- The trough in which a screw carries fertiliser from a drone's hopper to a spreading disc. It also supports the hopper.
- Datum: the screw's axis; x forward, z up.
- Screw: 56 mm across, 60 mm lead, pushing to the rear.
- Hopper, above: outlet 160 × 44 mm, from x = -45 to 115. Its seal's underside is at z = 33, with M5 threads at x -27 and 97, y ±41.
- Level sensor on top: M4 screws from below at x = -102, y ±41.
- Support bars, below: tops at z = -33, M5 screws from below at x -86 and 118, y ±30.
- Gearmotor at x = 130, with a 58.6 mm spigot, and disc guard at x = -150: each has four M4 screws at y ±19, z ±27.5.
- Load: 400 N from the full hopper at full thrust.
- Fertiliser must not run out when the screw stands still.
- Wet and corrosive; 6,000 a year.

Hopper, bars and both end units meet flat faces along or across one axis, so the housing is a single 6061-T6 extrusion, sawn to 280 mm and anodised against fertiliser.

The bore is 59 mm. It centres the gearmotor's spigot and leaves the screw 1.5 mm all round. The ring's wall is 2.2 mm at the sides. A body 47 mm wide fills the corners above and below it, where four drawn ports take the M4 screws at each end.

The top flange is 96 mm wide and 2.5 mm thick, since screws only pass through it. The foot is 5 mm thick because it is tapped M5.

The inlet is milled through the top to the outlet's size. Behind it, 105 mm of closed bore remains before the rear end, or 1¾ turns of the screw. With less than one turn closed, granules could run straight past the flight when the screw stops.

The model, in CadQuery:

```python
"""Feeder housing."""

import cadquery as cq

BOTH = (-1, 1)
PITCH = {2.5: 0.45, 3: 0.5, 4: 0.7, 5: 0.8, 6: 1, 8: 1.25, 12: 1, 16: 1.5}  # ISO 261; M12 and M16 are fine
CLEAR = {2.5: 2.9, 3: 3.4, 4: 4.5, 5: 5.5, 6: 6.6, 8: 9}  # ISO 273 medium


def corners(a, b, centre=(0, 0)):
    return [(centre[0] + i * a, centre[1] + j * b) for i in BOTH for j in BOTH]


MODULE_X = 16
BAR_X = 102
LEVEL_X = -102  # the sensors look through the hopper's rear wall along each outlet
HOPPER_X = 35
OUTLET = (160, 44)
OUTLET_R = 10
OUTLET_SCREWS = corners(62, 41)
FEED_FROM, FEED_TO, FEED_BORE, FEED_HALF = -150, 130, 59, 33
FEED_PORTS, FEED_FOOT_Y, FEED_FOOT, FEED_FLANGE = corners(19, 27.5), 30, 5, 2.5
FEED_LENGTH = FEED_TO - FEED_FROM


def feeder_bar(width, height, z):
    """A bar along the whole feeder, centred on height z."""
    return cq.Workplane("XY", origin=(FEED_FROM, 0, z)).box(
        FEED_LENGTH, width, height, centered=(False, True, True)
    )


rear = cq.Workplane("YZ", origin=(FEED_FROM, 0, 0))
front = cq.Workplane("YZ", origin=(FEED_TO, 0, 0))
top = cq.Workplane("XY", origin=(0, 0, FEED_HALF))
bottom = cq.Workplane("XY", origin=(0, 0, -FEED_HALF))

flange = feeder_bar(2 * OUTLET_SCREWS[-1][1] + 14, FEED_FLANGE, FEED_HALF - FEED_FLANGE / 2).edges("|X").fillet(0.5)
foot = feeder_bar(2 * FEED_FOOT_Y + 12, FEED_FOOT, FEED_FOOT / 2 - FEED_HALF).edges("|X").fillet(0.5)
outlet = (
    cq.Workplane("XY", origin=(HOPPER_X, 0, 0))
    .box(*OUTLET, FEED_HALF, centered=(True, True, False))
    .edges("|Z")
    .fillet(OUTLET_R)
)

housing = (
    rear.circle(FEED_BORE / 2 + 2.2)
    .extrude(FEED_LENGTH)
    .union(feeder_bar(47, 2 * FEED_HALF, 0))
    .union(flange)
    .union(foot)
    .cut(rear.circle(FEED_BORE / 2).extrude(FEED_LENGTH))
    .cut(rear.pushPoints(FEED_PORTS).circle((4 - PITCH[4]) / 2).extrude(FEED_LENGTH))
    .cut(outlet)
)

# Screw holes in the ends, the flange and the foot
housing = (
    housing.cut(rear.pushPoints(FEED_PORTS).circle(4 / 2).extrude(12))
    .cut(front.pushPoints(FEED_PORTS).circle(4 / 2).extrude(-12))
    .cut(
        top.pushPoints([(HOPPER_X + x, y) for x, y in OUTLET_SCREWS])
        .circle(CLEAR[5] / 2)
        .extrude(-FEED_FLANGE)
    )
    .cut(
        top.pushPoints([(LEVEL_X, y) for _, y in OUTLET_SCREWS[:2]])
        .circle(CLEAR[4] / 2)
        .extrude(-FEED_FLANGE)
    )
    .cut(
        bottom.pushPoints(corners(BAR_X, FEED_FOOT_Y, (MODULE_X, 0)))
        .circle(5 / 2)
        .extrude(FEED_FOOT)
    )
)

result = housing
```
